Two of these hold the lenses above the plate in each microplate reader, 2,400 a year: one on a fixed mount, one on a head that moves up and down. Each screws up into an M12 x 1 thread at least 7 mm deep and stops against a flat face, which on the fixed mount lies 48 mm above the plate's seat; it hangs down through holes of 17 mm or more, and plates up to 21 mm tall must pass under the fixed one with 3 mm to spare. The lens is flat on its upper side, 10 mm across and 3.5 mm thick, goes in from below and is glued in, and in the fixed tube has a 0.5 mm disc above it, also glued; light from a fibre reaches it through the tube, and stray reflections spoil readings.

Thread, shoulder and lens seat must share one axis, so the tube is turned from 6061 bar. Black anodising dulls the bore.

The length follows from the fixed place: 48 - 21 - 3 = 24 mm from shoulder to lower end. The moving head can adjust its height, so it takes the same tube and only one part is made.

The outside is 16 mm, which leaves at least 0.5 mm all round in the holes and gives a 2 mm wide shoulder outside the thread. The shoulder, not the thread, sets the tube square. A relief 2 mm long under the thread lets it seat fully.

The lens recess is 10.1 mm wide and 4 mm deep. It opens downward, so only the glue, in the 0.05 mm round the lens, keeps the lens from falling out. The 4 mm depth takes the 3.5 mm lens and the 0.5 mm disc flush with the end; without the disc the lens sits 0.5 mm inside. Above it the bore narrows to 8 mm and leaves a ledge about 1 mm wide, against which the lens's flat side lies square.

CAD program (FreeCAD, mm):

```python
"""Lens tube."""

import FreeCAD as App
import Part
from FreeCAD import Vector

SNOUT_D = 16
SNOUT_L = 24
SNOUT_BORE = 8
SNOUT_THREAD = (12, 6)
LENS_D = 10
LENS_SEAT = 4


def make_lens_tube():
    """M12 x 1 above the shoulder at z = 0, the lens seat at the lower end."""
    seat, bore, r, top = LENS_D / 2 + 0.05, SNOUT_BORE / 2, SNOUT_THREAD[0] / 2, SNOUT_THREAD[1]
    points = [
        (bore, top), (r - 0.7, top), (r, top - 0.7), (r, 2), (r - 0.7, 2), (r - 0.7, 0),
        (SNOUT_D / 2, 0), (SNOUT_D / 2, 0.5 - SNOUT_L), (SNOUT_D / 2 - 0.5, -SNOUT_L),
        (seat, -SNOUT_L), (seat, LENS_SEAT - SNOUT_L), (bore, LENS_SEAT - SNOUT_L),
    ]
    profile = Part.makePolygon([Vector(x, 0, z) for x, z in points + points[:1]])
    tube = Part.Face(profile).revolve(Vector(0, 0, 0), Vector(0, 0, 1), 360)
    return tube


result = make_lens_tube()
Part.show(result)
```
